The cutting head of a laser cutter, 1.2 kg, runs along this beam, which itself moves sideways at up to 330 mm/s and so should be light. From its middle, it rests on end plates screwed from below on its centreline with M5 at ±740 and ±765 mm. On top lies a 15 mm guide rail, 1472 mm long, 10 mm in front of the centreline, with thirteen M4 screws 120 mm apart. Drive plates take M5 pairs, 36 mm apart, at -760 on both sides and +760 at the rear; a belt tensioner has an M4 pair at +715. Two rubber stops (M5, at -738 and +748, 19.5 mm in front) and a sensor (M3, at +777 and +787) sit on top. A cable tray hangs below by M5 at 0 and ±600. Rail and tray weigh 3.2 kg. Sag must stay under 0.5 mm. Twenty a year.

Many threads, low mass and one constant section point to an extrusion. I draw a 60 x 40 mm hollow profile in 6063-T6, sawn to 1590 mm; at about 890 mm² it weighs 3.8 kg.

Beam, rail and tray make 43 N/m. With a second moment of about 187,000 mm⁴ over 1505 mm between supports, they sag 0.22 mm, and the head adds 0.06 mm.

Over 18 mm of the top's width and 30 mm of the bottom's, the wall is 3 mm thick, which would give an M5 screw under four turns. So the sides are 6 mm, and 6 mm lands run along the bottom and top wherever screws enter.

The rail has no tapped holes. Its screws go into nuts in a T-slot with a 5 mm mouth, 10 mm off centre. The nuts slide to wherever the rail's holes are, so no pattern has to match over 1440 mm, and the rail can be set straight before tightening. The die is the one special tool, and it puts slot and lands in for the full length.

The part in OpenSCAD (millimetres):

```openscad
// Beam.

$fn = 96;
eps = 0.01;

GUIDE_BLOCK_L = 62;
X_TRAVEL = 1400;
OVERTRAVEL = 10;  // at the home end, so that the field, counted from the sensor's trip, lies clear of both bumpers
X_STROKE = X_TRAVEL + OVERTRAVEL;
X_MID = OVERTRAVEL / 2;
X_RAIL_L = X_STROKE + GUIDE_BLOCK_L;
BEAM_W = 60;
BEAM_H = 40;
BEAM_L = 1590;
BEAM_WALL = 3;
BEAM_LAND = 6;
X_RAIL_X = -10;
SLOT_MOUTH = 5;
SLOT_LIP = 2;
SLOT_W = 8.6;
SLOT_DEPTH = 7;
SLOT_WALL = 2.2;
X_PULLEY_Y = 760;
MOUNT_SCREWS = [-18, 18];
JACK_AT = 45;
JACK_SCREWS = [-9, 9];
BUMPER = 14;
BUMPER_OFF = 9.5;
HOME_AT = 48;
SENSOR_HOLES = [19, 29];
BEAM_SCREWS = [740, 765];
X_TRAY_SCREWS = [-600, 0, 600];

// Rotations that point a hole along an axis
UP = [0, 0, 0];
DOWN = [180, 0, 0];
RIGHT = [0, 90, 0];
LEFT = [0, -90, 0];

function both(size, middle = 0) = [middle - size / 2, middle + size / 2];

module holes(d, starts, way, depth) {
    for (p = starts)
        translate(p) rotate(way) translate([0, 0, -eps])
            cylinder(d = d, h = depth + 2 * eps);
}

X_BUMPERS = [for (y = both(X_RAIL_L + BUMPER, X_MID)) [X_RAIL_X - BUMPER_OFF, y]];
X_SENSOR_X = 0;
X_SENSOR_Y = X_MID + X_STROKE / 2 + HOME_AT;  // beside the T-slot

w = BEAM_W / 2;
h = BEAM_H / 2;

// The extrusion's outside, with the T-slot under the rail.
module beam_outline() {
    flank = [
        [SLOT_MOUTH / 2, h],
        [SLOT_MOUTH / 2, h - SLOT_LIP],
        [SLOT_W / 2, h - SLOT_LIP],
        [SLOT_W / 2, h - SLOT_DEPTH]
    ];
    polygon([
        [-w, -h], [w, -h], [w, h],
        for (p = flank) [X_RAIL_X + p[0], p[1]],
        for (i = [3:-1:0]) [X_RAIL_X - flank[i][0], flank[i][1]],
        [-w, h]
    ]);
}

// The extrusion's hollow, with thick lands under the rail, at both sides and along the bottom.
module beam_void() {
    side = w - BEAM_LAND;
    thin = h - BEAM_WALL;
    thick = h - BEAM_LAND;
    slot = both(SLOT_W + 2 * SLOT_WALL, X_RAIL_X);
    under = h - SLOT_DEPTH - SLOT_WALL;
    polygon([
        [-side, -thin], [-9, -thin], [-6, -thick], [6, -thick], [9, -thin], [side, -thin],
        [side, thin], [6, thin], [3, thick],
        [slot[1], thick], [slot[1], under], [slot[0], under], [slot[0], thick],
        [-side, thick]
    ]);
}

difference() {
    rotate([90, 0, 0])
        linear_extrude(height = BEAM_L, center = true)
            difference() {
                beam_outline();
                beam_void();
            }

    holes(5, [for (p = X_BUMPERS) [p[0], p[1], h]], DOWN, BEAM_LAND);
    holes(3, [for (y = SENSOR_HOLES) [X_SENSOR_X, X_SENSOR_Y + y, h]], DOWN, BEAM_LAND);
    holes(5, [for (y = concat(X_TRAY_SCREWS, BEAM_SCREWS, -BEAM_SCREWS)) [0, y, -h]], UP, BEAM_LAND);
    holes(5, [for (y = [-X_PULLEY_Y, X_PULLEY_Y], u = MOUNT_SCREWS) [w, y + u, 0]], LEFT, BEAM_LAND);
    holes(5, [for (u = MOUNT_SCREWS) [-w, u - X_PULLEY_Y, 0]], RIGHT, BEAM_LAND);
    holes(4, [for (z = JACK_SCREWS) [w, X_PULLEY_Y - JACK_AT, z]], LEFT, BEAM_LAND);
}
```
